When a breaker pole trips, something has to bring its handle back from ON to OFF. Design that spring.

Datum is the handle's axis, with Z from mid-width and angles from +X at OFF. The fixed anchor is a 1.6 mm peg on the case at radius 5.5, 290°, reachable from Z -7.6 to -5.4. The moving one is a 1.7 mm peg on the handle at radius 4.9, 55°, reachable from Z -5.2 to -0.8. The handle turns 80° anticlockwise to ON.

The spring surrounds fixed and turning hubs up to 4.5 mm across, and must pass a 6.8 mm bore in the case. I want at least 3 N mm at OFF, and no more than 8 N mm at ON so that switching stays light. Indoor use, -5 to +40 °C. Quantity: two million a year.

Two pegs at different heights round one axis suit a torsion spring, coiled from spring steel wire with a straight leg at each end. The coil climbs from the case peg to the handle peg, so its own length bridges the two levels: just over 7 turns of 0.4 mm wire at 0.46 mm pitch rise 3.3 mm, from Z -6.4 to -3.1.

The mean diameter of 5.6 mm makes the outside 6.0 mm, inside the 6.8 mm bore. Turning to ON winds the coil tighter, but the inside stays near 5.0 mm and clears the 4.5 mm hub.

The rate is E d⁴ / (10.8 D n) = 206,000 × 0.0256 / (10.8 × 5.6 × 7.1), about 12 N mm a turn. Fitted with 120° of preload it gives 4 N mm at OFF and nearly 7 N mm at ON. Bending stress at ON is then about 1,080 MPa, which hard-drawn wire this thin can bear. Each leg runs 0.7 mm past the point where it touches its peg.

The program draws the spring as fitted at OFF. Wound to that shape it would have no preload, so it must be wound with its handle leg 120° clockwise of the place drawn: 6.8 turns at 5.9 mm mean diameter. Free, it is then 6.3 mm outside and still passes the 6.8 mm bore.

CAD program (CadQuery, mm):

```python
"""Handle spring, in its fitted shape at OFF, not its free shape."""

from math import acos, ceil, cos, degrees, radians, sin, tau
import cadquery as cq

OFF = 55
PEG_D = 1.6
TORSION_SPRINGS = {"handle": (0.4, 2.8, 7, -6.4, (5.5, 290), (4.9, OFF), 120), "trip": (0.3, 2.6, 3, -7.1, (6, 144), (5.6, 20), 80)}
COIL_GAP, LEG_OVER = 0.06, 0.7


def turn(point, angle, about=(0, 0)):
    """A point given from about, turned round it."""
    c, s = cos(radians(angle)), sin(radians(angle))
    return about[0] + point[0] * c - point[1] * s, about[1] + point[0] * s + point[1] * c


def coils(r, pitch, turns):
    """Turns about Z from +X, which begin and end level."""
    steps = ceil(8 * turns)
    through = [cq.Vector(*turn((r, 0), 360 * turns * k / steps), pitch * turns * k / steps) for k in range(steps + 1)]
    ways = [cq.Vector(*turn((0, 1), 360 * turns * k / steps), pitch / (tau * r) if 0 < k < steps else 0) for k in range(steps + 1)]
    return [cq.Edge.makeSpline(through[k:k + 2], tangents=ways[k:k + 2]) for k in range(steps)]


def torsion_path(name):
    """Leg, coils and leg; each leg lies on its peg."""
    d, r, turns, z, first, second, _ = TORSION_SPRINGS[name]
    lean = [degrees(acos((r + (PEG_D + d) / 2) / peg[0])) for peg in (first, second)]
    start, pitch = first[1] + lean[0], d + COIL_GAP
    turns += (second[1] - lean[1] - start) % 360 / 360
    place = cq.Location((0, 0, z), (0, 0, 1), start)
    wound = [edge.moved(place) for edge in coils(r, pitch, turns)]
    begin, end = wound[0].startPoint(), wound[-1].endPoint()
    leg_in = wound[0].tangentAt(0) * (first[0] * sin(radians(lean[0])) + LEG_OVER)
    leg_out = wound[-1].tangentAt(1) * (second[0] * sin(radians(lean[1])) + LEG_OVER)
    return cq.Wire.assembleEdges([
        cq.Edge.makeLine(begin - leg_in, begin),
        *wound,
        cq.Edge.makeLine(end, end + leg_out),
    ])


name = "handle"
path = torsion_path(name)
d = TORSION_SPRINGS[name][0]

result = (
    cq.Workplane(cq.Plane(path.positionAt(0), normal=path.tangentAt(0)))
    .circle(d / 2)
    .sweep(path, transition="transformed")
)
```
